Design the pin on which a carrier's wheel rocker swings 3° each way, under up to 5 kN across its axis in a hard stop. It sits in the 20 mm bores of an aluminium clevis, 72 mm over its cheeks with a 52.4 mm gap; between them the rocker runs on two oil-filled bronze bushes, bore 20.01 mm when pressed in, each 20 mm long, with their middles 32 mm apart. A 3 mm keeper plate is screwed to one outer face of the clevis, with its straight edge 7.2 mm from the pin's axis, and must stop the pin from turning or creeping out. It works indoors without added grease, and 600 are made a year.

Each cheek takes 2,500 N, with its middle about 15 mm from the middle of the nearest bush. That bends the pin with 37.8 N m, and a 20 mm section sees 37,800 / 785 = 48 MPa. Strength is easy; wear matters more, at 2,500 / (20 × 20) = 6 MPa in each bush. I therefore take heat-treated 42CrMo4 bar, turned and blackened.

The diameter is 19.96 mm: 0.05 mm of play in the bushes and a sliding fit in the clevis. The length of 78 mm lets one end stand 6 mm out of the clevis. There a slot 3.2 mm wide is milled across, starting 0.1 mm inside the clevis face, with its flat 7 mm from the axis. The 3 mm keeper drops in with 0.2 mm to spare in its thickness and 0.2 mm at the flat, and one cut stops both turning and sliding. Both ends have 1 mm chamfers, so that the pin enters the bushes without scraping them.

The model, in FreeCAD:

```python
"""Pivot pin."""

import FreeCAD as App
import Part
from FreeCAD import Vector

LEAD_IN = 0.5
PILOT_PLAY = 0.04
PIN_D = 20
BLOCK_W = 72
PIN_OUT = 6
PIN_FLAT = 7
KEEPER_T = 3

PIN_L, PIN_SLOT, PIN_SLOT_AT = BLOCK_W + PIN_OUT, KEEPER_T + 0.2, BLOCK_W - 0.1

part = Part.makeCylinder((PIN_D - PILOT_PLAY) / 2, PIN_L)
part = part.makeChamfer(2 * LEAD_IN, [e for e in part.Edges if isinstance(e.Curve, Part.Circle)])
slot = Part.makeBox(PIN_D, 2 * PIN_D, PIN_SLOT, Vector(PIN_FLAT, -PIN_D, PIN_SLOT_AT))

result = part.cut(slot)
Part.show(result)
```
